Four motor leads, each 5 mm thick, pass through the middle of a hollow reducer in a robot's elbow. Its input shaft spins round them at up to 2,000 rpm, and this part keeps the leads off it.

Distances run backward from the rear face of the reducer's output web.
- The output, which carries the part, turns at up to 67 rpm. Its bore is 69 mm and runs 20 mm forward from the datum, where a 0.5 mm chamfer opens it to 70 mm.
- The spinning shaft has a 72 mm bore from 1 to 68 mm. Its pulley ends at 70 mm.
- A fixed plate with a 74 mm hole stands from 73 to 81 mm. It is shifted to tension a belt, so the hole may lie up to 1.5 mm off centre.
- Inside, the leads lie round a tube of 54 mm and must be able to slide.
- The part goes in from the rear. No screw or glue may be needed inside the reducer.

One per robot, 300 robots a year.

The wall has to fit between leads and shaft. An outside diameter of 69.85 mm leaves 1.1 mm to the spinning bore and at least 0.57 mm to the plate's hole, and an inside diameter of 66.7 mm leaves 6.35 mm beside the inner tube for 5 mm leads. That is a 2¾ inch tube with a wall of 1.6 mm. In stainless steel so thin a wall stays round, and its surface doesn't rust under the sliding leads.

The ends are turned. At the front, 19 mm are reduced to 69.06 mm, a press fit of 0.06 mm in the output. The step left behind stops on the chamfer of that bore, 0.2 mm past the web's rear face, and sets the depth, so the press needs no gauge.

To the rear the tube runs 87 mm from the web. It covers the shaft and the pulley and ends 5.8 mm past the fixed plate, so the leads can't touch that either. Both ends have their edges broken.

The model, in CadQuery:

```python
"""Roll tube. It keeps the motor leads off the reducer's input shaft and its pulley. z runs forward, and the rear face of the output's web is at z = 109."""

import cadquery as cq

LEAD_IN = 0.4  # this tube's edges have 0.4 at most
REDUCER_4_SEAT = 105
WAVE_4 = {"flange_d": 154, "flange": 20, "body_d": 132, "back": 43, "nose": 17, "output_d": 112, "face": 21, "pilot_d": 78, "input_d": 82, "shaft_d": 78, "bore": 72, "output_bore": 69, "web": 4}
TUBE_4_D, TUBE_4_BORE, TUBE_4_ENDS = 69.85, 66.675, (22, 128)

TUBE_4_SHOULDER = REDUCER_4_SEAT + WAVE_4["web"]
TUBE_4_END_D = WAVE_4["output_bore"] + 0.06
SHOULDER_LEAD_IN = 0.35 * (TUBE_4_D - TUBE_4_END_D) / 2

tube = (
    cq.Workplane("XY", origin=(0, 0, TUBE_4_ENDS[0]))
    .circle(TUBE_4_D / 2)
    .extrude(TUBE_4_SHOULDER - TUBE_4_ENDS[0])
    .faces(">Z")
    .edges()
    .chamfer(SHOULDER_LEAD_IN)
    .faces(">Z")
    .workplane()
    .circle(TUBE_4_END_D / 2)
    .extrude(TUBE_4_ENDS[1] - TUBE_4_SHOULDER)
    .faces(">Z")
    .workplane()
    .hole(TUBE_4_BORE)
    .faces("<Z or >Z")
    .edges()
    .chamfer(LEAD_IN)
)

result = tube
```
